A walk-on deck panel of 5 mm steel, 967 × 810 mm, rests on two cross ribs 880 mm apart. The ribs are 40 mm wide and 30 mm high, and end 205 mm to one side of the panel's centreline and 185 mm to the other. The panel overhangs them by 200 mm and more, and a person of 100 kg may stand at its free edge midway between the ribs. Design the lengthwise stiffener that joins the ribs' ends under the panel; each panel takes two. A motor and a flat steel bar travel underneath, 42 and 41 mm below the panel's underside, and a carriage passes 253 mm from the centreline on the first side and 226 mm on the other. On the first side the ribs stand on posts that reach beneath the stiffener as well; shims of 1 to 7 mm, under the ribs alone, part the ribs from the posts. Under one panel of the six a further post, which bears no rib, reaches equally high beneath the stiffener, 144 mm from its middle. Two people lift the panel by hand, so weight counts. There are six panels to a track, which makes 720 stiffeners a year.

A load on the overhang both bends and twists this piece, which is why it is a closed tube: S355, 30 × 30 × 3 mm, sawn to 920 mm so that it covers both ribs' full width.

For bending, 0.98 kN at the middle of 880 mm is 216 N m, about 90 MPa in the tube alone, without help from the panel. For twisting, the person stands some 205 mm outside it. Half of that moment goes to each end, 100 N m, and gives about 23 MPa.

The tube is as high as the ribs, so all of them lie flat against the panel for welding, and 12 mm remain above the motor, 11 mm above the bar and 1 mm or more above the posts. It lies against the ribs' ends, and on the tighter side it clears the carriage by 11 mm. Under the person the tube sags by 1.8 mm at its middle and 1.6 mm above the post that bears no rib. Where that gap is smallest the tube comes to rest on the post, which does no harm: the post then takes part of the load.

Each weighs 2.2 kg. There is nothing to drill.

CAD program (FreeCAD, mm):

```python
"""Deck spine: the stiffener, lengthwise along x, with the origin at its own middle."""

import FreeCAD as App
import Part
from FreeCAD import Vector


def span(size):
    return -size / 2, size / 2


RIB_W = 40
RIB_H = 30
RIB_X = span(880)
SPINE_WALL, SPINE_R, SPINE_L = 3, 5, 2 * RIB_X[1] + RIB_W  # square tubes along the ribs' ends


def rounded_bar(wide, high, r, length):
    bar = Part.makeBox(length, wide, high, Vector(-length / 2, -wide / 2, -high / 2))
    return bar.makeFillet(r, [e for e in bar.Edges if e.BoundBox.XLength > length / 2])


def box_beam(wide, high, wall, r, length):
    outer = rounded_bar(wide, high, r, length)
    inner = rounded_bar(wide - 2 * wall, high - 2 * wall, r - wall, length)
    return outer.cut(inner)


result = box_beam(RIB_H, RIB_H, SPINE_WALL, SPINE_R, length=SPINE_L)
Part.show(result)
```
